Under the hollow arm of a folding drone, this piece keeps the motor leads in and gives the hinge its two click positions, 118° apart. From the hinge axis and the arm's seam at z = 0, the arm's channel is 13.4 mm wide at the hinge and 6.2 mm from x = 25, with a 1.4 mm screw at x = 17 entering a boss at the seam. A 6 mm post runs through the hinge, where the arm's knuckle has a radius of 8.2 mm; a wave washer, 10 mm across and 0.5 mm high as fitted, presses upward with 4 N from a shell at z = −2.7. A sprung nose of 1 mm radius, on a finger that leans away from the hinge toward its root, bears on the knuckle with about 8 N and points at its back at mid-travel. Round the rotor, at x = 57, a gear cover is fitted afterwards from below; a notch in its wall, at x = 35.7 to 36.7 with its floor at z = −2.55, carries the tip of this piece. The tip must end before x = 39; 400,000 a year, dry.

The piece is a thin lid with a bearing and a cam at one end, and ABS moulding gives all three at once.

A 1 mm plate lies between the arm's flanks, 0.1 mm clear on each side, with its face at z −2.5. Behind the hinge the piece widens to the full 8.2 mm radius and 2.5 mm depth, so that the sprung nose has a track. Two notches lie 59° either side of straight back. They are 0.9 mm deep, with flanks at 35° so that the nose can climb out, and they flare at the lower edge to lead it in during assembly.

The washer needs 0.5 mm of height but the gap to the shell is 0.2 mm, so a pocket 0.3 mm deep takes the rest. The hub above it rises to the seam. The screw's seat is sunk 1.3 mm into a boss, so a head 1.15 mm high stays inside the lower face.

The model, in CadQuery:

```python
"""Front arm cover."""

import math
import cadquery as cq

wall = 1.1
plate = 1.0
draft, rib_draft = 1.0, 0.5  # degrees
play = 0.2  # between mouldings that move
arm_screw = dict(d=1.4, length=5, head=2.7, high=1.15, pilot=1.1, clear=1.6, boss=3.1)
front_reach = 57
front_fold = 118
knuckle_r = 8.2
post_d = 6
cover_hub_d = 8.5
washer_d = 10
washer_h = 0.5
sleeve_depth = 2.5
sleeve_bevel = 0.6
neck_w = 9.2
flank_t = 1.5
channel_end = [(-37.5, 7.35), (-31.8, 3.6)]  # inside, the flanks turn more gently to the neck
pod_side = [(-21.3, 4.9), (-19, 7.6), (-7.6, 11.6)]  # measured from the rotor
sleeve_screw = -40  # from the rotor
notch_depth, notch_ramp, notch_flare = 0.9, 35, 0.6  # the flanks rise gently from the rim's tangent, because the leaning finger digs in as an arm folds


def tan(degrees):
    return math.tan(math.radians(degrees))


def about_x(half):
    """A closed outline from its half on +y, which runs toward +x."""
    return [*[(x, -y) for x, y in half], *half[::-1]]


def inset(points, by):
    """An anticlockwise outline moved inward."""
    moved = []
    for a, b, c in zip([points[-1], *points], points, [*points[1:], points[0]]):
        p = (cq.Vector(*b) - cq.Vector(*a)).normalized()
        q = (cq.Vector(*c) - cq.Vector(*b)).normalized()
        scale = by / (1 + p.dot(q))
        moved.append((b[0] - (p.y + q.y) * scale, b[1] + (p.x + q.x) * scale))
    return moved


def boss(x, d, start, end, taper=rib_draft):
    """A round boss or cored hole, d across where it starts."""
    return cq.Workplane("XY", origin=(x, 0, start)).circle(d / 2).extrude(end - start, taper=taper)


def hole(x, d, start, end):
    return boss(x, d, start, end, 0)


def notch(fold, depth, high, taper=0):
    """The two V notches in the back of a knuckle, one for each end of its travel."""
    tip = depth - knuckle_r
    vee = (
        cq.Workplane("XY", origin=(0, 0, -sleeve_depth))
        .polyline([(tip, 0), (tip - 2, 2 / tan(notch_ramp)), (tip - 2, -2 / tan(notch_ramp))])
        .close()
        .extrude(high, taper=taper)
    )
    return [vee.rotate((0, 0, 0), (0, 0, 1), angle) for angle in (-fold / 2, fold / 2)]


reach = front_reach
fold = front_fold

screw, top = reach + sleeve_screw, plate - sleeve_depth

# The back half of the knuckle, hollow above its floor
part = (
    cq.Workplane("XY")
    .circle(knuckle_r)
    .extrude(-sleeve_depth, taper=draft)
    .faces("<Z")
    .edges()
    .chamfer(sleeve_bevel / 2)
)
part = part.cut(cq.Workplane("XY").circle(knuckle_r - 2 * wall).extrude(top, taper=draft))
part = part.cut(
    cq.Workplane("XY")
    .box(reach, 4 * knuckle_r, sleeve_depth, centered=(False, True, False))
    .translate((-0.1, 0, -sleeve_depth))
)

# What lies between the arm's flanks; its tip rests in the gear cover's notch
less = flank_t + 0.1
r = knuckle_r - less
half = [(-knuckle_r, knuckle_r), (0, knuckle_r), *[(reach + x, y) for x, y in channel_end]]
corners = inset(about_x(half), less)[2:-2]
channel = (
    cq.Workplane("XY", origin=(0, 0, top))
    .moveTo(0, r)
    .threePointArc((-r, 0), (0, -r))
    .polyline(corners, includeCurrent=True)
    .close()
    .extrude(-plate)
)
neck_start, neck_end = reach + channel_end[1][0] - 3, reach + pod_side[0][0] + 2
neck = (
    cq.Workplane("XY", origin=(0, 0, top))
    .center((neck_start + neck_end) / 2, 0)
    .rect(neck_end - neck_start, neck_w - 2 * less)
    .extrude(-plate)
)
part = part.union(channel.union(neck))

# Hinge hub over the wave washer's pocket, and the sunk screw seat
pocket = washer_h - play - sleeve_depth
part = (
    part.union(boss(0, 2 * (knuckle_r - flank_t - 0.3), top, pocket + wall))
    .union(boss(0, cover_hub_d, pocket + wall, 0))
    .cut(hole(0, post_d + play + 0.05, -sleeve_depth, 0))
    .cut(boss(0, washer_d + 0.6, -sleeve_depth, pocket, 10))
    .cut(boss(0, post_d + 0.8, pocket, pocket + 0.4, 45))
    .union(boss(screw, arm_screw["head"] + 2.3, top, 0))
    .cut(hole(screw, arm_screw["head"] + 0.3, -sleeve_depth, -1.2))
    .cut(hole(screw, arm_screw["clear"], -sleeve_depth, 0))
)
for vee in notch(fold, notch_depth, sleeve_depth):
    part = part.cut(vee)
# The notches flare at the bottom, to lead the finger's nose in
for vee in notch(fold, notch_depth + notch_flare, 0.5, 45):
    part = part.cut(vee)

result = part
```
